This shaft takes the hand's effort from a flywheel into the crushing roller of a fruit crusher. Positions are measured from the midpoint between its bearings.

- Bearings: 16 mm plastic bores, 21 mm long, centred at ±94.7 mm.
- Between the bearings it turns a gear and a row of roller pieces, 167.2 mm long in all. They have hexagon bores 17.66 mm across flats and slide on from an end.
- The flywheel's hub reaches from 167 to 190 mm, with an 11.11 mm square bore. It is held by an M6 screw in the shaft's end, under washers.
- Worst load: 150 N on a handle, 186 mm off the axis and 245 mm from the midpoint. The wheel weighs 26 N.
- Acid juice and water.
- 4,000 a year.

The roller pieces already ask for a hexagon, so the shaft starts as 11/16 inch hexagon bar in stainless 304. Only the ends need work: turned journals, a milled square and a tapped hole.

The journals are 15.75 mm, for 0.25 mm of play. The hexagon stops 0.6 mm short of each bearing, which sets the end play.

The square is 11.05 mm and starts from a shoulder at 167 mm, which stops the hub. It is 21.5 mm long, 1.5 mm less than the hub, so the end screw clamps the hub and not the shaft's own end. The M6 hole is 12 mm deep.

The handle puts 28 N m of torque and 12 N m of bending into the square, about 180 MPa together. Annealed 304 yields at about 205, so this is the shaft's weakest place.

CAD program (FreeCAD, mm):

```python
"""Drive shaft."""

import math

import FreeCAD as App
import Part
from FreeCAD import Vector

TUBE = 25.4
RAIL_GAP = 164
M6 = 6
RAIL_Y = (RAIL_GAP + TUBE) / 2
DRIVE_BORE = 16
BLOCK_W = 21
BEARING_PLAY, END_PLAY, CHAMFER = 0.25, 0.6, 0.6
HEX = 17.462  # 11/16 inch hexagon bar keys rollers and gears
SQUARE, SQUARE_LEN, SQUARE_LEAD, END_TAP = 11.05, 21.5, 2.8, 12  # 7/16 inch drive square and M6 hole under the hub
DRIVE_JOURNAL = DRIVE_BORE - BEARING_PLAY
HEX_END, SHAFT_END = RAIL_Y - BLOCK_W / 2 - END_PLAY, RAIL_Y + BLOCK_W / 2 + 1
WHEEL_Y = 180
HUB_BACK = 13
SHOULDER = WHEEL_Y - HUB_BACK


def shaft(journal, front, lead):
    """Hexagon bar with a journal turned on each end."""
    def end(tip, edge):
        return [(HEX / 2 + 1.5, HEX_END - 1.5), (HEX / 2, HEX_END), (journal / 2, HEX_END), (journal / 2, tip - edge), (journal / 2 - edge, tip), (0, tip)]

    profile = [(r, -z) for r, z in reversed(end(SHAFT_END, CHAMFER))] + end(front, lead)
    points = [Vector(0, r, z) for r, z in profile]
    turned = Part.Face(Part.makePolygon(points + points[:1])).revolve(Vector(0, 0, 0), Vector(0, 0, 1), 360)
    corner = HEX / 2 / math.cos(math.pi / 6)
    corners = [Vector(corner * math.cos(i * math.pi / 3), corner * math.sin(i * math.pi / 3), -front) for i in range(6)]
    hexagon = Part.Face(Part.makePolygon(corners + corners[:1])).extrude(Vector(0, 0, 2 * front))
    return turned.common(hexagon)


square = Part.makeBox(SQUARE, SQUARE, SQUARE_LEN, Vector(-SQUARE / 2, -SQUARE / 2, SHOULDER))
around_square = Part.makeCylinder(DRIVE_JOURNAL, SQUARE_LEN, Vector(0, 0, SHOULDER)).cut(square)
end_hole = Part.makeCylinder(M6 / 2, END_TAP, Vector(0, 0, SHOULDER + SQUARE_LEN - END_TAP))

drive = (
    shaft(DRIVE_JOURNAL, SHOULDER + SQUARE_LEN, SQUARE_LEAD)
    .cut(around_square)
    .cut(end_hole)
)

result = drive
Part.show(result)
```
